- 1,200 a year: five ribs form the cage round each propeller of a mine drone.
- Datum: the rotor's axis, and the middle of the rib's lower socket as height 0.
- Lower end: a radial socket in a collar, 4.4 wide and 5.8 high with round ends, from radius 9.6 to the collar's rim at 17.
- Upper end: a slot 3 wide and 4.2 high in a crown ring, from radius 7.1 to 10.5, centred at height 85. The ring stands on the propeller's spindle by a ball bearing 684, which takes load that comes down on the ring.
- A band 5 x 6 mm ties the ribs together at radius 130. Its underside is at height 42.5, and it has a groove 4.4 mm wide for each rib, with its bottom at radius 128.9.
- Propeller: 105 mm radius. Blades reach height 78 near the hub and 65 at the tips.
- Loads on the finished cage: 60 N from the side, 50 N from above without touching a blade.
- Rock dust, drips, scraping along walls.

A yearly 1,200 pieces pay for a mould if the mould is simple. I therefore keep the whole rib in one plane, so that two plates parted in that plane can form it. Glass-filled nylon, PA6-GF30, is stiffer than the plain grade.

The section is 4.2 mm wide and 5.6 mm high, with fully rounded edges that leave the mould freely and slide along rock. From the collar the rib climbs outward to radius 126, rises upright past the blade tips and returns to the crown. Its inner face passes the tips at 18 mm, and the top run stays about 4 mm over the blades near the hub.

At the crown it narrows to a tongue 2.8 x 4 mm, which leaves 0.1 mm a side for adhesive. A small ledge with its top at height 42.5 seats the band while the bond sets.

How far it gives under load is to be tested on a finished cage.

The model, in build123d:

```python
"""Guard rib. x runs outward from the rotor's axis; the brief's height 0 lies at z = 120.5."""

import math
from functools import cache
from build123d import *

MOTOR_PITCH = 260
SOCKET_Z = 120.5
SOCKET_R = 9.6
CROWN_D = 21
CROWN_Z = 205.5
RIB_W = 4.2
RIB_H = 5.6
RIB_R = 126
RIB_PATH = ((SOCKET_R, SOCKET_Z), (21, SOCKET_Z), (46, 126), (RIB_R, 153), (RIB_R, 196), (56, CROWN_Z), (CROWN_D / 2, CROWN_Z))  # radius, height
RIB_BENDS = (20, 120, 13, 16, 200)
TONGUE_R, TONGUE_W, TONGUE_H, LEDGE_H = 7.2, 2.8, 4, 2
BAND_R = MOTOR_PITCH / 2
BAND_Z = 166
BAND_H = 6
ORIGIN = ((0, 0),)
ADD = Mode.ADD


def across(axis, station):
    """The sketch plane at a station of "x" (y, z), "y" (x, z), "z" (x, y) or a plane's normal."""
    if isinstance(axis, Plane):
        return axis.offset(station)
    return {"x": Plane.YZ.offset(station), "y": Plane.XZ.offset(-station), "z": Plane.XY.offset(station)}[axis]


def pull(sketch, axis, start, end, mode=ADD):
    way = across(axis, 1).origin - across(axis, 0).origin
    extrude(sketch, abs(end - start), dir=way * math.copysign(1, end - start), mode=mode)


def pad(width, length, start, end, at=ORIGIN, axis="z", r=0, turn=0, mode=ADD):
    with BuildSketch(across(axis, start)) as sketch, Locations(*at):
        if 2 * r >= min(width, length):
            SlotOverall(max(width, length), min(width, length), rotation=turn + 90 * (length > width))
        elif r:
            RectangleRounded(width, length, r, rotation=turn)
        else:
            Rectangle(width, length, rotation=turn)
    pull(sketch.sketch, axis, start, end, mode)


@cache
def make_guard_rib():
    under = BAND_Z - BAND_H / 2
    with BuildPart() as rib:
        with BuildLine(Plane.XZ) as path:
            FilletPolyline(*RIB_PATH, radius=RIB_BENDS)
        with BuildSketch(Plane.YZ.offset(SOCKET_R)), Locations((0, SOCKET_Z)):
            SlotOverall(RIB_H, RIB_W, rotation=90)
        sweep(path=path.wire())
        pad(TONGUE_W, TONGUE_H, TONGUE_R, CROWN_D / 2, [(0, CROWN_Z)], "x", r=0.4)
        ends = rib.faces().filter_by(Axis.X).sort_by(Axis.X)
        chamfer(ends[0].edges() + ends[1].edges(), 0.3)
        pad(3, LEDGE_H, RIB_R + 1, BAND_R + 0.6, [(0, under - LEDGE_H / 2)], "x", r=0.6)  # seats the band
    return rib.part


result = make_guard_rib()
```
